- Intermediate gear shaft: takes 307 Nm from a pressed-on wheel and drives a larger wheel, at 224 rpm, in both directions.
- Stations in mm from the front end:
  - 0 to 23 and 78 to 101: taper bearing cones, bore 35, both backed by the shaft between them
  - 26 to 76: driven wheel, 65 teeth, module 2.5, 15 degree left-hand helix, profile shift -0.35; centre distance 104.8
  - 101 to 105: loose spacer, bore 35.1
  - 105 to 139: hub of the driving wheel, bore 32, keyway 10 wide, pressed on from the rear; it must not creep off
- Tooth forces: 14.8 kN at the driven wheel, 5.5 kN at the driving one.
- Runs in gear oil.
- 3,000 needed a year.

The larger force belongs between the bearings, so the pinion fills the 55 mm between the cones and its ends serve as their shoulders. The driving wheel, with the smaller force, hangs outside.

The centre distance leaves 16 teeth, right-handed. Shifting their profile out by 0.35 thickens them at the root and lifts the root circle from 35.2 to 36.9 mm, clear of the 35 mm seats. A separate pinion would have no room for a keyway there, so the teeth are hobbed into the shaft. 20MnCr5 gives hard flanks over a tough core.

A key alone would bear 19 kN on 18 x 3 mm, about 355 MPa. The wheel's seat is therefore also 0.05 mm oversize. Its rear end is a slightly undersize pilot, on which the key enters first. Torsion at the keyseat, counted as a plain 27 mm bar, is 79 MPa.

A circlip groove at 139 mm keeps the wheel from creeping off.

CAD program (CadQuery, mm):

```python
"""Third pinion shaft."""

import math
import cadquery as cq

STAGE_3 = (2.5, 16, 65, 0.35)
HELIX, PRESSURE_ANGLE = 15, 20
THINNING = 0.05
PRESS = 0.05
SEAT = 0.012
PILOT = 0.03
TAPERS = {"30211": (55, 100, 22.75, 21, 18), "30308": (40, 90, 25.25, 23, 20), "32207": (35, 72, 24.25, 23, 19), "30205": (25, 52, 16.25, 15, 13)}
CIRCLIPS = {110: (114, 4.15, 4, 10.4, 9), 100: (103.5, 3.15, 3, 9.2, 8.4), 72: (75, 2.65, 2.5, 7.8, 6.4),
            32: (30.3, 1.6, 1.5, 5.2, 3.6), 28: (26.6, 1.6, 1.5, 4.7, 3.2)}
HUB_KEY = (10, 8, 28, 5, 3.3)
THIRD_CONE_Y = (82, 137)
SECOND_HUB = (164, 198)
SECOND_WHEEL = (HUB_KEY, 32, SECOND_HUB)  # key, bore, hub


def polar(radius, angle):
    return radius * math.cos(math.radians(angle)), radius * math.sin(math.radians(angle))


def pitch_r(module, teeth):
    return module * teeth / 2 / math.cos(math.radians(HELIX))


def tip_d(module, teeth, shift):
    return 2 * (pitch_r(module, teeth) + module * (1 + shift))


def root_d(module, teeth, shift):
    return tip_d(module, teeth, shift) - 4.5 * module


def pinion_d(stage):
    return tip_d(stage[0], stage[1], stage[3])


def cone_end(name, y, way=1):
    return y + way * TAPERS[name][3]


def wheel_key(wheel):
    key, bore, hub = wheel
    return key, bore, sum(hub) / 2


def wheel_seat(wheel, end):
    """The press seat, and behind it a pilot on which the key enters its keyway 3 before the fit bites."""
    key, d, middle = wheel_key(wheel)
    return [(d + PRESS, middle + (key[2] - key[0]) / 2 - 3), (d - PILOT, end)]


THIRD_STEPS = (cone_end("32207", THIRD_CONE_Y[0], -1), [(35 + SEAT, THIRD_CONE_Y[0]), (pinion_d(STAGE_3), THIRD_CONE_Y[1]), (35 + SEAT, SECOND_HUB[0] - 1),
                                                        *wheel_seat(SECOND_WHEEL, SECOND_HUB[1] + 4)])


def turned(profile):
    """A body of revolution about z through (r, z) points."""
    return cq.Workplane("XZ").polyline(profile).close().revolve(360, (0, 0, 0), (0, 1, 0))


def ring(bore, outside, width):
    return cq.Workplane("XY").circle(outside / 2).circle(bore / 2).extrude(width)


def twist(module, teeth, hand, length):
    return hand * math.degrees(length * math.tan(math.radians(HELIX)) / pitch_r(module, teeth))


def toothed(module, teeth, shift, hand, width):
    """A helical involute gear from z = 0, where a tooth stands on the x axis."""
    pressure = math.tan(math.radians(PRESSURE_ANGLE))
    alpha = math.atan(pressure / math.cos(math.radians(HELIX)))
    base, root, tip = pitch_r(module, teeth) * math.cos(alpha), root_d(module, teeth, shift) / 2, tip_d(module, teeth, shift) / 2
    at_base = (math.pi / 2 + 2 * shift * pressure - THINNING) / teeth + math.tan(alpha) - alpha
    radii = [root + (tip - root) * k / 6 for k in range(7)]
    flank = [(r, math.degrees(at_base - math.tan(a) + a)) for r in radii for a in [math.acos(min(base / r, 1))]]
    section = cq.Workplane("XY").moveTo(*polar(root, -flank[0][1]))
    for k in range(teeth):
        middle = 360 * k / teeth
        rising = [polar(r, middle - half) for r, half in flank]
        falling = [polar(r, middle + half) for r, half in flank[::-1]]
        section = (
            section.spline(rising[1:], includeCurrent=True)
            .threePointArc(polar(tip, middle), falling[0])
            .spline(falling[1:], includeCurrent=True)
            .lineTo(*polar(root, middle + 360 / teeth - flank[0][1]))
        )
    return section.close().twistExtrude(width, twist(module, teeth, hand, width))


def shaft_profile(shaft, pinion=None):
    """Outline (r, z) of a stepped shaft, chamfered wherever a part is pushed on; a pinion keeps its corners."""
    start, steps = shaft
    sizes, profile, z = [0, *[d for d, _ in steps], 0], [], 0
    for k, (d, y) in enumerate(steps):
        most = 0 if k == pinion else 1
        front, back = [min(max(round(d - sizes[n]), 0) / 5, most) for n in (k, k + 2)]
        profile += [(d / 2 - front, z), (d / 2, z + front), (d / 2, y - start - back), (d / 2 - back, y - start)]
        z = y - start
    return list(dict.fromkeys([(0, 0), *profile, (0, z)]))


def reliefs(shaft, seats):
    """Undercuts (diameter, from, to) at the shoulders of ground seats; a seat is its step, and the side of its shoulder."""
    start, steps = shaft
    ends = [start, *[y for _, y in steps]]
    return [(round(steps[k][0]) - 0.6, z - 2 * (side > 0), z + 2 * (side < 0)) for k, side in seats for z in [ends[k + (side > 0)] - start]]


def circlip_groove(shaft, size, y):
    return CIRCLIPS[size][0], y - shaft[0], y - shaft[0] + CIRCLIPS[size][1]


THIRD_GROOVES = reliefs(THIRD_STEPS, [(0, 1), (2, -1), (3, -1)]) + [circlip_groove(THIRD_STEPS, 32, SECOND_HUB[1])]
THIRD_KEYS = [wheel_key(SECOND_WHEEL)]
THIRD_PINION = (1, STAGE_3, 1)


def keyseat(key, d, z):
    """The floor of a keyseat on a shaft's +x side."""
    return cq.Plane((d / 2 - key[3], 0, z), (0, 0, 1), (1, 0, 0))


(start, steps), (pinion, stage, hand) = THIRD_STEPS, THIRD_PINION

part = turned(shaft_profile(THIRD_STEPS, pinion))
for d, front, back in THIRD_GROOVES:
    part = part.cut(ring(d, d + 8, back - front).translate((0, 0, front)))
for key, d, y in THIRD_KEYS:
    part = part.cut(cq.Workplane(keyseat(key, d, y - start)).slot2D(key[2], key[0]).extrude(key[1]))

module, count, _, shift = stage
front = steps[pinion - 1][1]
width = steps[pinion][1] - front
part = part.cut(ring(root_d(module, count, shift) - 1, 60, width).translate((0, 0, front - start)))
part = part.union(toothed(module, count, shift, hand, width).translate((0, 0, front - start)))

result = part
```
